This is the end stop for the downward swing of a delivery robot's suspension arm.

- It sits on the robot's floor plate, round a fixed upright rod of 10 mm.
- The arm's flat underside is 31 mm above the plate when the robot stands level. The arm is 30 mm wide and has a 15 mm hole round the rod.
- The arm's pivot lies 145 mm from the rod and 43.5 mm above the plate. The swing should end softly at about 4 degrees.
- Worst load: 300 N, when the full robot tips onto its front caster.
- It must stay in place without rattling, on floors that are mopped daily.
- 400 are needed a year.

A soft stop on a rod needs nothing more than a rubber sleeve, so it is cut from natural rubber tube and needs no mould.

The outside is 20 mm, to reach past the arm's 15 mm hole by 2.5 mm all round. That ring has 137 mm², so 300 N presses on it with 2.2 MPa once the faces lie flat. The bore is 9 mm, 1 under the rod, to grip it without glue. The bore of extruded tube this size scatters by about 0.5 mm either way, so it stays at least 0.5 under the rod. A bore only 0.3 under could come out 0.2 over the rod, and the sleeve would then slide and rattle.

The length sets the angle. The arm first meets the sleeve's far edge, 155 mm from the pivot, where 4.1 degrees bring it down by 11.1 mm. From 31 mm that leaves 19.9 mm of rubber. How far it gives under the full load is still to be tested.

The model, in CadQuery:

```python
"""Droop buffer."""

import cadquery as cq

PLATE_Z = 28
PLATE_T = 4
FLOOR = PLATE_Z + PLATE_T
CASTER_H = 88
ARM_H = 25
PIVOT_Z = CASTER_H - ARM_H / 2
DROOP_GAP = 11.1
ROD_D = 10
BUFFER_D = 20
ARM_TOP = PIVOT_Z + ARM_H / 2
BUFFER_BORE = ROD_D - 1  # grips the rod even where the tube's bore comes out 0.5 wide
DROOP_L = ARM_TOP - ARM_H - DROOP_GAP - FLOOR
outside = BUFFER_D
inside = BUFFER_BORE
length = DROOP_L

result = cq.Workplane("XY").circle(outside / 2).circle(inside / 2).extrude(length)
```
